- Rear plate of a low-profile PCIe card. It closes the chassis slot, carries the board and is the technician's handle.
- Datum: x down from the top flange's underside, y inward from the plate's outer face, z across from its lower edge.
- Chassis: plate 18.42 wide, shoulders at x = 67.3, then a 10.19 tongue ending at x = 79.2. The flange points outward and spans z = 3.17 to 21.59. Its screw (6-32 or M3) sits at y = -6.35, z = 17.6 and enters from the high-z edge.
- Board: 1.57 thick, underside at z = 1.4, edge at y = 1.9. M3 × 4 screws come through it from above at x = 5.3 and 59.2, y = 9.4. Nothing may hang more than 2.67 below it.
- Pull by hand: 50 N along x.
- 0.74 l/s of warm air leaves through it, above the board. Openings 4 mm at most.
- 50,000 a year.

The plate must hold two screws in very little depth, let air out and stay stiff. I stamp it in a progressive die from 0.91 mm DC01 steel and nickel it.

Two ears, 7.6 mm wide, fold under the board. In a straight pull, at 25 N each, the root sees 25 × 8.5 / (0.91 × 7.6² / 6) = 24 MPa. A nut would hang too low, so each ear is tapped through a 1 mm collar. That gives 1.91 mm of thread and ends 1.91 mm below the board. The board's edge stands 0.99 mm off the plate, clear of the 0.6 mm bend radius, so it lies flat on the ears.

Thirty-five 3 mm holes give 247 mm², or 3.0 m/s. Their webs are at least 1.17 mm, more than the sheet's thickness. The lowest holes start 0.5 mm above the board's face.

Two folded lips, 3.5 mm deep, stiffen the long edges. Reliefs 1.6 mm wide separate the lower lip from the ears, so each fold bends without tearing its neighbour. The flange also has a small dimple.

The model, in CadQuery:

```python
"""Bracket."""

import cadquery as cq

SCREWS = [(6.3, 7.5), (60.2, 7.5)]  # PCIe CEM low profile, 53.9 apart
SCREW_D = 3
BRACKET_L, BRACKET_W, TONGUE_W = 79.2, 18.42, 10.19  # PCIe CEM low profile
BRACKET_T, BRACKET_R = 0.91, 0.6  # the standard's 0.86 is no stock gauge
BRACKET_AT = (1, -1.9, -1.4)  # from the board's corner
SHOULDER_X, CORNER_R = 67.3, 1.3
FLANGE_L, FLANGE_SHIFT = 11.4, 3.17
SLOT_W, SLOT_Y, SLOT_Z = 4.42, 6.35, 17.6  # PCIe CEM: for the 6-32 or M3 chassis screw
DIMPLE_D, DIMPLE_H, DIMPLE_Y, DIMPLE_Z = 2.2, 0.7, 7.4, 6.6
VENT_D, VENT_X, VENT_PITCH_X, VENT_PITCH_Z, VENT_COLUMNS = 3, 12.5, 3.6, 4.2, 14
LIP_DEPTH, UPPER_LIP_X = 3.5, 6.5
RELIEF_W, RELIEF_DEPTH = 1.6, 2.5
EAR_W, EAR_L, COLLAR_H = 7.6, 13.2, 1
EARS = [x - BRACKET_AT[0] for x, _ in SCREWS]
EAR_HOLE_Y, EAR_DROP = SCREWS[0][1] - BRACKET_AT[1], -BRACKET_AT[2] - BRACKET_T
LOWER_LIP = (EARS[0] + EAR_W / 2 + RELIEF_W, EARS[1] - EAR_W / 2 - RELIEF_W)
UPPER_LIP = (UPPER_LIP_X, LOWER_LIP[1])
NECK = (BRACKET_W - TONGUE_W) / 2
VENTS = [(VENT_X + i * VENT_PITCH_X, BRACKET_W / 2 + j * VENT_PITCH_Z)
         for i in range(VENT_COLUMNS) for j in ((-0.5, 0.5) if i % 2 else (-1, 0, 1))]


def bent_strip(plane, reach, rise, width, thickness, radius):
    """A strip with one right-angled bend, its legs along x and y from the outer corner."""
    bend = radius + thickness
    return (
        cq.Workplane(plane)
        .moveTo(0, rise)
        .lineTo(0, bend)
        .tangentArcPoint((bend, 0), relative=False)
        .lineTo(reach, 0)
        .lineTo(reach, thickness)
        .lineTo(bend, thickness)
        .tangentArcPoint((thickness, bend), relative=False)
        .lineTo(thickness, rise)
        .close()
        .extrude(width)
    )


t, w, r = BRACKET_T, BRACKET_W, BRACKET_R
reliefs = [(EARS[1] + (EAR_W + RELIEF_W) / 2, 0)]
reliefs += [(UPPER_LIP[0] - RELIEF_W / 2, w), (UPPER_LIP[1] + RELIEF_W / 2, w)]
ear_x, plate_x = EARS[0] - EAR_W / 2, EARS[1] + EAR_W / 2
bracket = (
    cq.Workplane("XZ")
    .polyline([
        (r, FLANGE_SHIFT), (ear_x, FLANGE_SHIFT), (ear_x, RELIEF_DEPTH), (plate_x, RELIEF_DEPTH), (plate_x, 0),
        (SHOULDER_X, 0), (SHOULDER_X + NECK, NECK), (BRACKET_L, NECK), (BRACKET_L, w - NECK),
        (SHOULDER_X + NECK, w - NECK), (SHOULDER_X, w), (UPPER_LIP[1], w), (UPPER_LIP[1], w - RELIEF_DEPTH),
        (UPPER_LIP[0], w - RELIEF_DEPTH), (UPPER_LIP[0], w), (r, w),
    ])
    .close()
    .extrude(-t)
    .edges("|Y")
    .edges(cq.selectors.BoxSelector((SHOULDER_X - 1, -1, -1), (BRACKET_L + 1, t + 1, w + 1)))
    .fillet(CORNER_R)
    .cut(cq.Workplane("XZ").pushPoints(VENTS).circle(VENT_D / 2).extrude(-t))
)

# Two stiffening lips and two ears fold toward the board
folds = [
    ((LOWER_LIP[0], 0, 0), (1, 0, 0), LIP_DEPTH, RELIEF_DEPTH, LOWER_LIP[1] - LOWER_LIP[0]),
    ((UPPER_LIP[1], 0, w), (-1, 0, 0), LIP_DEPTH, RELIEF_DEPTH, UPPER_LIP[1] - UPPER_LIP[0]),
]
folds += [((x - EAR_W / 2, 0, EAR_DROP), (1, 0, 0), EAR_L, RELIEF_DEPTH - EAR_DROP, EAR_W) for x in EARS]
for corner, normal, reach, rise, width in folds:
    fold = bent_strip(cq.Plane(corner, (0, 1, 0), normal), reach, rise, width, t, r)
    bracket = bracket.union(fold.edges("|Z and >Y").fillet(CORNER_R))
bracket = bracket.cut(
    cq.Workplane("XZ").pushPoints(reliefs).slot2D(2 * RELIEF_DEPTH, RELIEF_W, 90).extrude(-t)
)
collars = cq.Workplane("XY", origin=(0, 0, EAR_DROP - COLLAR_H)).pushPoints([(x, EAR_HOLE_Y) for x in EARS])
bracket = (
    bracket
    .union(collars.circle((SCREW_D + t) / 2).extrude(COLLAR_H))
    .cut(collars.circle(SCREW_D / 2).extrude(COLLAR_H + t))
)

# The flange folds outward and takes the chassis screw
leg = r + 1.5 * t
bend = bent_strip(cq.Plane((-t, t, w), (1, 0, 0), (0, 0, -1)), leg, leg, w - FLANGE_SHIFT, t, r)
flange = (
    cq.Workplane("YZ", origin=(0, -FLANGE_L, FLANGE_SHIFT))
    .rect(FLANGE_L - r, w, centered=False)
    .extrude(-t)
    .edges("|X and (<Y or >Z)")
    .fillet(CORNER_R)
    .cut(
        cq.Workplane("YZ", origin=(0, -SLOT_Y, SLOT_Z + w / 2))
        .slot2D(w + SLOT_W, SLOT_W, 90)
        .extrude(-t)
    )
)
dimple = cq.Workplane(obj=cq.Solid.makeCone(
    DIMPLE_D / 2 + DIMPLE_H, DIMPLE_D / 2, DIMPLE_H, cq.Vector(0, -DIMPLE_Y, DIMPLE_Z), cq.Vector(1, 0, 0)
))
bracket = bracket.union(bend).union(flange).union(dimple).cut(dimple.translate((-t, 0, 0)))

result = bracket
```
